A thin guide link keeps the pan of a letter scale level. It swings on one of these pins at each end.

Interfaces, from the face of the plate that holds the pin:
- plate 2.5 mm thick, with a 1.55 mm through hole; steel at one end of the link, brass at the other;
- link 0.8 mm thick, with a 2.3 mm eye, lying in front of the plate with 0.2 mm of side room on each face.

The link must fall freely under its own weight after assembly and may not come off. It swings through about 73 degrees. The largest force along it is 13 N. The pivot runs dry in an office. The far side of the plate is open for a tool.

Quantity: two per scale, 40,000 a year.

The danger here is in the fastening: an ordinary riveted end swells the shank and jams the link. So the pin has a shoulder and a hollow tail.

The journal is 2.2 mm in diameter, with 0.1 mm of play in the eye, and 1.2 mm long, which is the link plus its side room. A 3.5 mm head, 0.7 mm thick, keeps the link on. The shoulder bears on the plate, so the side room does not depend on how hard the tail is closed.

The tail is 1.5 mm in diameter with a 1 mm bore in its end, which starts 0.3 mm inside the plate. Only this thin wall rolls outward, to a rim 2.2 mm across, so the force stays too low to spread the journal.

At 13 N the tail's root sees only about 30 MPa. Soft C10C steel is enough, and it suits cold heading and rolling.

The model, in FreeCAD:

```python
"""Link pin. Shoulder on z = 0, journal and head above it."""

import FreeCAD as App
import Part
from FreeCAD import Vector

EDGE = 0.3
GAP = 0.2
JOURNAL = 2.2
PIN_HEAD_D = 3.5
PIN_HEAD_H = 0.7
TAIL_D = 1.5
TAIL_BORE = 1
TAIL_SUNK = 0.3
TAIL_RIM_D, TAIL_RIM_H = 2.2, 0.3
COLUMN_T = 2.5
STRIP_T = 0.8

length = STRIP_T + 2 * GAP

# journal and head
journal = Part.makeCylinder(JOURNAL / 2, length)
head = Part.makeCylinder(PIN_HEAD_D / 2, PIN_HEAD_H, Vector(0, 0, length))
top_edge = max(head.Edges, key=lambda e: e.CenterOfMass.z)
head = head.makeFillet(EDGE, [top_edge])

# tail with its rim and bore
tail_end = -COLUMN_T - TAIL_RIM_H
tail = Part.makeCylinder(TAIL_D / 2, COLUMN_T, Vector(0, 0, -COLUMN_T))
rim = Part.makeCylinder(TAIL_RIM_D / 2, TAIL_RIM_H, Vector(0, 0, tail_end))
bottom_edge = min(rim.Edges, key=lambda e: e.CenterOfMass.z)
rim = rim.makeFillet(TAIL_RIM_H / 2, [bottom_edge])
bore = Part.makeCylinder(TAIL_BORE / 2, TAIL_RIM_H + TAIL_SUNK, Vector(0, 0, tail_end))

result = journal.multiFuse([head, tail, rim]).cut(bore).removeSplitter()
Part.show(result)
```
